The piece closes the rod end of a grapple's cylinder, seals and guides a 40 mm rod, and keeps grit out. Depths are from the barrel's end, inward.

- Barrel: 100 outside, bore 85, honed up to depth 17.5, with an M90 x 1.5 thread over the first 12. Between them lie a relief of 90.5, to depth 15, and a cone that narrows from 87 to the bore. The bore grows by 0.04 a side under pressure.
- An 8 mm oil port lies at depth 29 and must stay open.
- At full stroke the piston's face comes to depth 30.8. It has a recess 72 across and 6 deep.
- The rod's eye comes within 18 mm outside the barrel's end.
- Pressure: 320 bar.
- Bought seals: two rod seals and a wiper 40 x 48, a guide ring 40 x 43, an O-ring 80 x 3.
- Hand tools must undo it. 200 a year.

Ductile iron bar turns cleanly, and one holding keeps all the seats concentric. The pressure pushes with 32 x 4,418 mm2 = 141 kN. Over 9.5 mm of engaged M90 thread that is 53 MPa on the thread's cylinder.

The inner 10 mm is a nose of 68. It leaves the port open and enters the piston's recess, which saves length. Behind it a land of 84.9 carries the O-ring. Pushed to one side, with the barrel swollen, that land leaves a gap of 0.18, enough to extrude rubber at 320 bar. The groove is therefore 5.4 wide and holds a PTFE back-up ring on the air side.

From the inside come both rod seals, the guide ring and the wiper. The guide sits behind the seals, as far from the piston as it can, to steady the rod at full stroke. The 40.4 bore keeps the iron off the rod.

A 4 mm flange stops against the barrel, and two holes take a pin spanner.

The part in FreeCAD (millimetres):

```python
"""Gland. z runs outward from the nose's inner end; the barrel's end lies at z = 35, so depth is 35 - z."""

import FreeCAD as App
import Part
from FreeCAD import Vector
from math import cos, radians, sin

EDGE = 1                             # lead-in chamfers
BARREL_D = 100
GLAND_THREAD = 90
GLAND_L, GLAND_FLANGE, GLAND_BORE, GLAND_FIT = 39, 4, 40.4, 84.9
GLAND_NOSE_D, GLAND_NOSE_L, GLAND_THREAD_START, GLAND_RELIEF_D, GLAND_RELIEF_L = 68, 10, 21, 87.5, 2.5
GLAND_RING = (11.5, 5.4, 80.4)
GLAND_GROOVES = [(2, 6.3, 48), (11, 6.3, 48), (20, 10, 43), (32, 5, 48)]   # two rod seals, guide, wiper
SPANNER_D = 6
SPANNER_DEPTH = 6
SPANNER_PCD_GLAND = 68


def polar(r, angle):
    return r * cos(radians(angle)), r * sin(radians(angle))


def half_section(points):
    """The (radius, z) outline of a turned piece."""
    return Part.Face(Part.makePolygon([Vector(r, 0, z) for r, z in points + points[:1]]))


def outside(d, z0, z1, c0=EDGE, c1=EDGE):
    """A turned diameter from z0 up to z1, with its chamfers."""
    r = d / 2
    return ([(r - c0, z0)] if c0 else []) + [(r, z0 + c0), (r, z1 - c1)] + ([(r - c1, z1)] if c1 else [])


def inside(d, z0, z1, c0=EDGE, c1=EDGE):
    """A bore from z0 up to z1, with its chamfers."""
    r = d / 2
    return ([(r + c0, z0)] if c0 else []) + [(r, z0 + c0), (r, z1 - c1)] + ([(r + c1, z1)] if c1 else [])


def turned(outer, inner):
    """The piece between an outer and an inner profile, both listed upward."""
    return half_section(outer + inner[::-1]).revolve(Vector(0, 0, 0), Vector(0, 0, 1), 360)


def band(d0, d1, z, width):
    """A groove or a plain ring."""
    ring = Part.makeCylinder(max(d0, d1) / 2, width, Vector(0, 0, z))
    return ring.cut(Part.makeCylinder(min(d0, d1) / 2, width, Vector(0, 0, z)))


GLAND_RELIEF_START = GLAND_L - GLAND_FLANGE - GLAND_RELIEF_L
GLAND_PROFILE = (outside(GLAND_NOSE_D, 0, GLAND_NOSE_L, EDGE / 2, 0) + outside(GLAND_FIT, GLAND_NOSE_L, GLAND_THREAD_START, EDGE / 2, 0)
                 + outside(GLAND_THREAD, GLAND_THREAD_START, GLAND_L - GLAND_FLANGE, EDGE, 0) + outside(BARREL_D, GLAND_L - GLAND_FLANGE, GLAND_L, 0))

gland = turned(GLAND_PROFILE, inside(GLAND_BORE, 0, GLAND_L, EDGE / 2, EDGE / 2))
gland = gland.cut(band(GLAND_RELIEF_D, GLAND_THREAD, GLAND_RELIEF_START, GLAND_RELIEF_L))
gland = gland.cut(band(GLAND_RING[2], GLAND_FIT, *GLAND_RING[:2]))
for start, width, root in GLAND_GROOVES:
    gland = gland.cut(band(GLAND_BORE, root, start, width))
for angle in (0, 180):
    x, y = polar(SPANNER_PCD_GLAND / 2, angle)
    gland = gland.cut(Part.makeCylinder(SPANNER_D / 2, SPANNER_DEPTH, Vector(x, y, GLAND_L - SPANNER_DEPTH)))

result = gland.removeSplitter()
Part.show(result)
```
